This piece closes the left end of a drone's foam wing and carries the winglet. The datum is on the spar's axis at the foam's end face.

- The spar, an 8 mm tube, comes from inboard and ahead, 39° from spanwise, and stops 9 mm short of the datum. It is glued in.
- The foam's end is an aerofoil from 46 mm ahead of the datum, at most 9 mm below and 8 mm above it. A 0.5 mm guard film covers its leading edge and most of its upper skin. Two foam halves meet on a level plane through the datum.
- The elevon begins 64 mm aft and must stay free.
- The winglet is a flat sheet that leans in by 2.5°. Its inner face is 3.5 mm outboard at spar height. Two M3 screws hold it, 25 mm ahead and 2 mm below, and 37 mm aft and 1.5 mm above. It must come off repeatedly.
- A knock of 50 N sideways on the winglet's rear corner, 152 mm aft and 80 mm up, must not break the rib.
- 400 a year, and as many mirrored.

The knock decides the shape. 50 N at 152 mm is 7.6 N m about the vertical. A socket of 11.5 mm outside and 8.2 mm bore, on its own, would see 7,600 / 111 = 69 MPa, more than PA12 stands.

So a level web, 3 mm thick and 60 mm long at its root, runs inboard from the rib on the plane where the foam halves meet. It is glued between them and braces the socket. Two 7 mm holes let the glue key through. The knock also tilts the rib, with 50 N at 80 mm or 4 N m, and there the flat web helps little. The slanting socket takes this as 3.1 N m of bending, 3,100 / 111 = 28 MPa, and 2.5 N m of twist, 2,500 / 222 = 11 MPa of shear. From the 7.6 N m I estimate 25 to 40 MPa with the web. The two bends act at right angles, so in all the socket sees √(25² + 28² + 3 × 11²) = 42 MPa to √(40² + 28² + 3 × 11²) = 52 MPa, and printed PA12 stands 48 MPa or so. As drawn, the knock may break the rib.

The socket must therefore become an oval, 18 mm wide in the level plane and still 11.5 mm high, with its bed in the foam widened to match. Its section moduli are then 341 mm³ about the vertical and 195 mm³ against the tilt. Even without the web that gives 7,600 / 341 = 22 MPa and 3,100 / 195 = 16 MPa, and with no more than the 11 MPa of shear, 33 MPa in all. A pull test at the winglet's rear corner must confirm it.

The socket takes 30 mm of spar. The rib plate follows the aerofoil, standing 0.5 mm proud of it to lie flush with the guard film, and is cut off at the winglet's 2.5° lean, so that the flat sheet seats fully. It ends 2 mm ahead of the elevon. Behind each screw is a 7 mm boss for a heat-set metal insert, since threads in nylon would wear with repeated removal.

With a curved outline, a slanting socket and two hands, printing suits it.

CAD program (FreeCAD, mm):

```python
"""Left tip rib. Its socket goes over the spar's end, and its web takes a knock on the winglet into socket and foam.

x points outboard, y aft and z up, from the aircraft's origin; the datum on the spar's axis at the foam's end face is (495, 535, 27).
"""

import math
import FreeCAD as App
import Part
from FreeCAD import Vector

HALF_SPAN = 500
TIP_X, KINK_X = 495, 208  # end of the foam; start of the straight outer panel
TAIL_Y, TIP_TAIL_Y = 534, 641  # trailing edge inboard and at the tip
CHORD_PERCENT = (3, 10, 22, 38, 54, 70, 85, 100)
SECTIONS = (
    (0, 0, 39.5, (64, 81.5, 92, 92, 81.5, 69, 65, 61), (18, 6, 1.3, 1.3, 3, 4.5, 5.5, 6.5)),
    (28, 3, 39.5, (63.3, 80.6, 91, 91, 81, 67.5, 60, 47), (18.5, 7, 2, 2, 4, 7.5, 11.5, 18)),
    (48, 10.3, 39, (61.5, 78.8, 88.3, 88.4, 79, 64.5, 48.7, 32), (19.5, 8.8, 3.7, 3.4, 5.6, 10.7, 15.4, 23)),
    (72, 26.3, 38, (58, 74.8, 83, 82.4, 73.3, 57.4, 39.7, 24.5), (20.8, 12, 6.8, 6, 8.3, 13.2, 17.4, 22)),
    (98, 58.7, 36.5, (52.6, 67.8, 75, 73, 64.5, 50, 35, 24.3), (22.6, 15.4, 11, 9.8, 12.2, 16, 19.7, 22.3)),
    (124, 107, 34.5, (47.3, 59.3, 66, 63.7, 56.5, 45, 34.2, 28.6), (24.3, 18.3, 15, 13.6, 15.6, 18.8, 22.2, 26.6)),
    (150, 151.3, 33, (43.2, 52.4, 58.3, 57.6, 51.5, 42.6, 34.8, 32.2), (25.4, 20.4, 17.6, 16.6, 18, 20.8, 24.3, 30.2)),
    (178, 183, 32.2, (40.5, 48.2, 53.4, 54, 49, 41.8, 34.7, 33), (25.8, 21.4, 19, 18.3, 19.2, 22, 25.5, 31)),
    (KINK_X, 211, 31.6, (38.8, 46, 51, 51.8, 47.6, 41, 34.7, 33.4), (25.6, 21.6, 19.3, 18.8, 19.7, 22.4, 26, 31.4)),
    (TIP_X, 489, 22, (26, 30, 33.2, 35, 35, 34.2, 33.6, 33.6), (19, 18, 18, 18.8, 20.8, 23.7, 27.5, 31.6)),
)


def spline(knots, values, first=None, last=None):
    """A cubic spline through the values, with the given end slopes or with free ends."""
    n = len(knots)
    h = [b - a for a, b in zip(knots, knots[1:])]
    d = [(b - a) / s for a, b, s in zip(values, values[1:], h)]
    rows = [[0, 2, 1, 3 * d[0]] if first is None else [0, 1, 0, first]]
    rows += [[h[i], 2 * (h[i - 1] + h[i]), h[i - 1], 3 * (h[i] * d[i - 1] + h[i - 1] * d[i])] for i in range(1, n - 1)]
    rows += [[1, 2, 0, 3 * d[-1]] if last is None else [0, 1, 0, last]]
    for above, row in zip(rows, rows[1:]):
        f = row[0] / above[1]
        row[1], row[3] = row[1] - f * above[2], row[3] - f * above[3]
    m = [0] * (n + 1)
    for i in reversed(range(n)):
        m[i] = (rows[i][3] - rows[i][2] * m[i + 1]) / rows[i][1]

    def at(t):
        i = min(max(sum(k <= t for k in knots) - 1, 0), n - 2)
        s = (t - knots[i]) / h[i]
        return values[i] + h[i] * s * (m[i] + s * (3 * d[i] - 2 * m[i] - m[i + 1] + s * (m[i] + m[i + 1] - 2 * d[i])))

    return at


def spanwise(values):
    """One column of SECTIONS along the span: curved over the body, straight along the outer panel."""
    slope = (values[-1] - values[-2]) / (TIP_X - KINK_X)
    inner = spline([row[0] for row in SECTIONS[:-1]], values[:-1], 0, slope)
    return lambda x: inner(x) if x < KINK_X else values[-2] + slope * (x - KINK_X)


U_KNOTS = [math.sqrt(p / 100) for p in (0, *CHORD_PERCENT)]
U_ROUND = [-u for u in U_KNOTS[:0:-1]] + U_KNOTS
COLUMNS = [spanwise(c) for c in zip(*[(y, *lower[::-1], z, *upper) for _, y, z, upper, lower in SECTIONS])]


def aerofoil(x):
    """Leading-edge station, chord, and height as a function of u."""
    nose, *heights = (column(abs(x)) for column in COLUMNS)
    tail = TAIL_Y + (TIP_TAIL_Y - TAIL_Y) * max(abs(x) - KINK_X, 0) / (TIP_X - KINK_X)
    return nose, tail - nose, spline(U_ROUND, heights)


def skin_point(x, u):
    nose, chord, height = aerofoil(x)
    return Vector(x, nose + chord * u * u, height(u))


def skin_normal(x, u):
    along, round_ = skin_point(x + 0.5, u) - skin_point(x - 0.5, u), skin_point(x, u + 0.001) - skin_point(x, u - 0.001)
    return along.cross(round_).normalize()


def u_at(x, y, side=1):
    nose, chord, _ = aerofoil(x)
    return side * math.sqrt(max(y - nose, 0) / chord)


def lifted(x, u, lift):
    """The point of the section at x that stands off the skin by lift."""
    n = skin_normal(x, u)
    return skin_point(x, u) + Vector(0, n.y, n.z) * (lift / (1 - n.x**2))


def skin_curve(x, us, lift=0):
    curve = Part.BSplineCurve()
    curve.interpolate(Points=[lifted(x, u, lift) for u in us], Parameters=us)
    return curve.toShape()


def steps(a, b, count):
    return [a + (b - a) * k / count for k in range(count + 1)]


def post(d, start, way, length):
    return Part.makeCylinder(d / 2, length, start, way)


OUT = Vector(1, 0, 0)
PLAY = 0.2
ROD_D = 8
SOCKET_D = 11.5
ROD_GAP = 9
FRAME_Z = 27
SHOULDER, TIP_NODE = Vector(98, 210, FRAME_Z), Vector(TIP_X, 535, FRAME_Z)
SPAR_WAY = (TIP_NODE - SHOULDER).normalize()
RIB_END_Y, RIB_SOCKET_DEPTH = 597, 30
RIB_WEB, RIB_WEB_T = ((TIP_X + 1, 518), (472, 518), (472, 556, 10), (TIP_X + 1, 578)), 3  # it braces the socket, and lies on the wing's lower panel
RIB_KEYS, RIB_KEY_D = ((479, 540), (483, 555)), 7  # the glue keys through the web
WINGLET_SCREWS = ((510, 25), (572, 28.5))
INSERT_D, INSERT_L, INSERT_BOSS = 4, 4, (7, 7)  # M3 heat-set insert; across and along its boss
WINGLET_CANT = 2.5
RIB_FACE = App.Placement(Vector(HALF_SPAN - 0.3, 0, 0), App.Rotation(Vector(0, 1, 0), -WINGLET_CANT))
WINGLET_WAY = RIB_FACE.Rotation.multVec(OUT)
RIB_HOLES = [RIB_FACE.multVec(Vector(0, y, z)) for y, z in WINGLET_SCREWS]
GUARD_T = 0.5


def socket_bore(way, start, at, depth):
    """A rod's seat, with its lead-in."""
    r, mouth = (ROD_D + PLAY) / 2, start + depth
    seat = Part.makeCylinder(r, depth - 0.5, at + way * start, way)
    lead_in = Part.makeCone(r, r + 0.6, 0.6, at + way * (mouth - 0.5), way)
    return seat.fuse(lead_in)


edge = skin_curve(TIP_X, steps(u_at(TIP_X, RIB_END_Y, -1), u_at(TIP_X, RIB_END_Y), 24), GUARD_T)
end_line = Part.makeLine(edge.valueAt(edge.LastParameter), edge.valueAt(edge.FirstParameter))
plate = Part.Face(Part.Wire([edge, end_line])).extrude(OUT * (HALF_SPAN - TIP_X))

corners = [Vector(c[0], c[1], FRAME_Z) for c in (*RIB_WEB, RIB_WEB[0])]
web = Part.Face(Part.makePolygon(corners)).extrude(Vector(0, 0, RIB_WEB_T))
x, y, radius = RIB_WEB[2]
middle = Vector(x, y, FRAME_Z + RIB_WEB_T / 2)
web = web.makeFillet(radius, [e for e in web.Edges if e.CenterOfMass.distanceToPoint(middle) < 0.01])
web = web.cut([post(RIB_KEY_D, Vector(x, y, FRAME_Z - 1), Vector(0, 0, 1), RIB_WEB_T + 2) for x, y in RIB_KEYS])

socket = post(SOCKET_D, TIP_NODE + SPAR_WAY * 6, -SPAR_WAY, 6 + ROD_GAP + RIB_SOCKET_DEPTH)
bosses = [post(INSERT_BOSS[0], at + WINGLET_WAY, -WINGLET_WAY, INSERT_BOSS[1] + 1) for at in RIB_HOLES]
rib = plate.multiFuse([web, socket, *bosses]).removeSplitter()

# trim to the winglet's face
outside = Part.makeBox(20, 200, 60, Vector(0, 450, 0)).transformed(RIB_FACE.toMatrix())
rib = rib.cut(outside)

rib = rib.cut(socket_bore(-SPAR_WAY, ROD_GAP, TIP_NODE, RIB_SOCKET_DEPTH))
rib = rib.cut([post(INSERT_D, at, -WINGLET_WAY, INSERT_L + 1.5) for at in RIB_HOLES])

result = rib.removeSplitter()
Part.show(result)
```
